A small pellet bin rides beside an extruder on a robot's wrist. This part carries the bin and joins it to the extruder's hub.

Distances are from the hub's flat side, heights from the carrier's underside:
- The hub is 150 mm wide, with two M8 threads 100 mm apart at height 45 mm.
- The bin's funnel, 108 mm wide at the top, stands upright at 115 mm. Its outlet has a 32 mm bore.
- Below, a stainless chute tube of 38 mm diameter slants down from the same point, 43° off plumb and 234 mm long, and passes under the hub to the extruder's barrel. Its far end sits in a hole with 0.25 mm of room all round.
- Funnel and chute are stainless and stay on it for good.
- Load at the funnel: 60 N for the full bin and 100 N from its hose. Sag there must stay under 0.25 mm.
- Pellets must not pick up rust or catch on edges. 12 a year.

The sag limit alone would allow 6 mm. With 160 N acting 109 mm from the upright, a 150 mm wide shelf of 6 mm sags about 0.13 mm, and the upright's own bending brings it to some 0.2 mm. At 5 mm it would be over 0.3 mm.

The chute asks for more. At full load a 6 mm shelf also tilts by about 0.0025 rad at the funnel, which swings the chute's far end by 0.58 mm; the sag takes back 0.14 mm, and over 0.4 mm is left in a hole with 0.25 mm of room. There the chute would bind. So the sheet is 8 mm thick, which makes it 2.4 times as stiff. The swing is then 0.25 mm and the sag takes back 0.06 mm, so the chute's end moves about 0.19 mm and stays free. The funnel sags less than 0.1 mm, and stress is no issue at about 11 MPa.

An angle folded from one sheet gives both faces: 70 mm up the hub and 215 mm out, across the hub's full width. The upright has two 9 mm holes, well above the bend. A 32 mm hole in the shelf matches the funnel's outlet, so there is no step for pellets to lie on.

304 stainless welds to funnel and chute and doesn't rust. The blank is laser-cut, folded and tumbled, which takes off the burrs, and the welded unit is passivated.

The model, in CadQuery:

```python
"""Chamber shelf."""

import cadquery as cq


def grid(xs, ys):
    return [(x, y) for x in xs for y in ys]


CLEAR = {3: 3.4, 4: 4.5, 5: 5.5, 6: 6.6, 8: 9, 10: 11, 12: 13.5, 16: 17.5, 20: 22, 24: 26}  # ISO 273, medium
HUB = (150, 150, 190)
CHUTE = (38, 2)
SHELF, SHELF_T, SHELF_Z, SHELF_SCREWS = (215, 150, 70), 8, -80, grid((-50, 50), (-35,))  # a shelf of 6 would tilt until the chute binds
CHAMBER_X = 190


def angle_section(legs, t, width):
    """A strip bent through a right angle, its outer corner at the origin and its inner radius 1.5 t."""
    return (
        cq.Workplane("XZ")
        .polyline([(0, 0), (legs[0], 0), (legs[0], t), (t, t), (t, legs[1]), (0, legs[1])])
        .close()
        .extrude(width / 2, both=True)
        .edges(cq.selectors.NearestToPointSelector((t, 0, t)))
        .fillet(1.5 * t)
        .edges(cq.selectors.NearestToPointSelector((0, 0, 0)))
        .fillet(2.5 * t)
    )


SHELF_HOLE = (CHAMBER_X - HUB[0] / 2, 0)

out, width, height = SHELF
shelf = (
    angle_section((out, height), SHELF_T, width)
    .copyWorkplane(cq.Workplane("XY", origin=(0, 0, SHELF_T)))
    .pushPoints([SHELF_HOLE])
    .hole(CHUTE[0] - 6, SHELF_T)
    .copyWorkplane(cq.Workplane("YZ", origin=(SHELF_T, 0, -SHELF_Z)))
    .pushPoints(SHELF_SCREWS)
    .hole(CLEAR[8], SHELF_T)
)

result = shelf
```
